- Lid over the electronics at the top of a camera gimbal.
- Datum: yaw axis, with z = 0 on the plate that the lid stands on.
- The plate is 1.2 mm thick. Under it hangs a round housing, 48 mm across, with four M2 threads at 21.2 mm radius, at 45° to the x axis. The same screws hold lid, plate and housing together.
- Leads and parts inside rise to z = 4.2.
- The supply lead enters from above at x = 18.8, y = 0, in a rubber grommet made for a 4 mm hole in a 1 mm wall. Its flange is 6.5 mm wide.
- The rim of a 48 mm hole in a fixed plate lies at z = 9.2. The gimbal bounces, so keep at least 3 mm free below it.
- Load: up to 11.1 N hangs on the four screws.
- 500 a year; outdoors.

The height is squeezed from both sides. The leads need 4.2 mm, and the bounce allows 6.2 mm at most. A 1 mm top, as the grommet asks, over 4.3 mm of room makes 5.3 mm.

At 48 mm across the lid continues the housing's outline. It is turned from 6061 bar, which suits 500 a year without a tool. Turning can only leave a thick ring inside, so a cutter then opens the room out to a 1.4 mm wall and leaves four 5.2 mm bosses for the screws. That wider room also makes space for the grommet's flange, whose edge lies 22 mm from the axis.

The screws carry under 3 N each. Their heads are countersunk, so they take nothing from the free height above.

CAD program (build123d, mm):

```python
"""Yaw cap."""

import math
from build123d import *

M2_CLEAR = 2.2
M2_SINK = 4.5
LEAD_X = 18.8
GROMMET_HOLE = 4
PLATE_T = 1.2
LOWER_PLATE_Z = 90.4
YAW_D = 48
YAW_TOP = 96.9
YAW_ROOM = 37
CAP_T = 1
CAP_SCREW_R = 21.2
CAP_BOSS = 5.2
CHANNEL_WALL = 1.4
UP = (Align.CENTER, Align.CENTER, Align.MIN)


def polar(radius, angle):
    return radius * math.cos(math.radians(angle)), radius * math.sin(math.radians(angle))


CAP_SCREWS = [polar(CAP_SCREW_R, a) for a in (45, 135, 225, 315)]
CAP_H = YAW_TOP - LOWER_PLATE_Z - PLATE_T
YAW_CAP = [(YAW_D, 0), (YAW_D, CAP_H, 0.3), (0, CAP_H), (0, CAP_H - CAP_T), (YAW_ROOM, CAP_H - CAP_T), (YAW_ROOM, 0)]


def half_section(corners):
    """(radius, z) round a turned piece, with its chamfers cut."""
    spots = [Vector(c[0] / 2, c[1]) for c in corners]
    points = []
    for k, (spot, corner) in enumerate(zip(spots, corners)):
        neighbours = spots[k - 1], spots[(k + 1) % len(spots)]
        points += [spot + (other - spot).normalized() * corner[2] for other in neighbours] if len(corner) > 2 else [spot]
    return [(p.X, p.Y) for p in points]


def turned(corners):
    with BuildPart() as piece:
        with BuildSketch(Plane.XZ):
            Polygon(*half_section(corners), align=None)
        revolve(axis=Axis.Z)
    return piece.part


def sunk(clear, head, depth):
    """Cutter for a countersunk hole that runs down from z = 0."""
    return turned([(head, 0), (clear, (clear - head) / 2), (clear, -depth), (0, -depth), (0, 0)])


def yaw_room():
    """The room round the yaw board, between the bosses of the cap's screws."""
    with BuildSketch() as room:
        Circle(YAW_D / 2 - CHANNEL_WALL)
        with Locations(*CAP_SCREWS):
            Circle(CAP_BOSS / 2, mode=Mode.SUBTRACT)
        fillet([v for v in room.vertices() if min(math.dist((v.X, v.Y), b) for b in CAP_SCREWS) < CAP_BOSS and math.hypot(v.X, v.Y) > YAW_D / 2 - CHANNEL_WALL - 0.01], 2.6)
    return room.sketch


blank, room, hole = turned(YAW_CAP), yaw_room(), sunk(M2_CLEAR, M2_SINK, CAP_H)
with BuildPart() as cap:
    add(blank)
    extrude(room, CAP_H - CAP_T, mode=Mode.SUBTRACT)
    with Locations(*[(x, y, CAP_H) for x, y in CAP_SCREWS]):
        add(hole, mode=Mode.SUBTRACT)
    with Locations((LEAD_X, 0)):
        Cylinder(GROMMET_HOLE / 2, CAP_H, align=UP, mode=Mode.SUBTRACT)

result = cap.part
```
